- 120,000 a year; each pool robot has one in either front wheel.
- The part is the wearing surface between a plastic wheel and the fixed plastic stub axle that carries it.
- Datum: the track's inner edge, on the axle; distances run outward.
- Stub: 23.8 mm across at -1.5 mm, tapering to 23.3 mm at its end at 26 mm. Two slots in its end, 4.2 mm wide and 4 mm deep, lie opposite each other, from 9 to 13 mm off the axis.
- Wheel: bore 29.3 mm at 1.6 mm, tapering to 28.8 mm at 25.7 mm. Its hub starts at 1 mm and must not rub on the chassis, which ends at -1.5 mm.
- A plate screwed onto the stub closes the outer end at 26 mm.
- Load: up to 650 N across the axle in a stall; 26 rpm, both ways.
- Gritty, chlorinated water is the only lubricant.

Wheel and stub would wear each other if they ran directly together, so a replaceable sleeve of acetal goes between them. It slides well when wet. At the worst 650 N, spread over about 29 x 24 mm, the pressure is below 1 MPa.

All sliding should happen on the outside, where the diameter is large and the surface smooth. Two keys, 3.8 mm wide, at the outer end therefore sit in the stub's slots and keep the bush still.

The outside is 29 mm and tapers with the wheel's bore, so the play stays at 0.3 mm along its length and lets grit wash out. The bore follows the stub's taper in the same way. Both tapers serve as mould draft, and the wall is about 2.5 mm.

A flange 35 mm across fills the space between chassis and hub up to 0.8 mm, so the wheel runs sideways against acetal as well.

The part in FreeCAD (millimetres):

```python
"""Front bush."""

import math

import FreeCAD as App
import Part
from FreeCAD import Vector

DRAFT = 0.6  # degrees, on the walls along the mould's pull, except the flange's short rim, which is straight
SLOPE = math.tan(math.radians(DRAFT))
TRACK_Y = 158
FRONT_HUB_L = 25.7
AXLE_D, BUSH_D, WET_PLAY = 24, 29, 0.3
CHEEK_IN = 148.4
RIM_Y = 156.5
STUB_Y = TRACK_Y + FRONT_HUB_L + 0.3


def turned(profile):
    """Revolves a profile of (radius, height) about z."""
    points = [Vector(r, 0, z) for r, z in profile]
    face = Part.Face(Part.makePolygon(points + points[:1]))
    return face.revolve(Vector(0, 0, 0), Vector(0, 0, 1), 360)


def slab(length, width, root, tip, x, y):
    """A block that narrows by the draft from its root to its tip."""
    less = abs(tip - root) * SLOPE
    wires = []
    for z, inset in ((root, 0), (tip, less)):
        dx, dy = length / 2 - inset, width / 2 - inset
        points = [
            Vector(x - dx, y - dy, z),
            Vector(x + dx, y - dy, z),
            Vector(x + dx, y + dy, z),
            Vector(x - dx, y + dy, z),
        ]
        wires.append(Part.makePolygon(points + points[:1]))
    return Part.makeLoft(wires, True, True)


def make_front_bush():
    """Keyed to the stub axle; the wheel runs on its outside and against its flange."""
    start, end = RIM_Y - TRACK_Y, STUB_Y - TRACK_Y

    def bore(z):
        return AXLE_D / 2 + WET_PLAY / 2 - (z + TRACK_Y - CHEEK_IN - 0.3) * SLOPE

    body = turned([
        (bore(start) + 0.4, start),
        (BUSH_D / 2 + 3, start),
        (BUSH_D / 2 + 3, 0.8),
        (BUSH_D / 2, 0.8),
        (BUSH_D / 2 - 24 * SLOPE, end - 0.8),
        (BUSH_D / 2 - 0.8, end - 0.1),
        (bore(end), end - 0.1),
        (bore(start), start + 0.4),
    ])
    keys = [slab(3, 3.8, end - 0.1, end - 3.6, x, 0) for x in (11.5, -11.5)]
    return body.multiFuse(keys).removeSplitter()


result = make_front_bush()
Part.show(result)
```
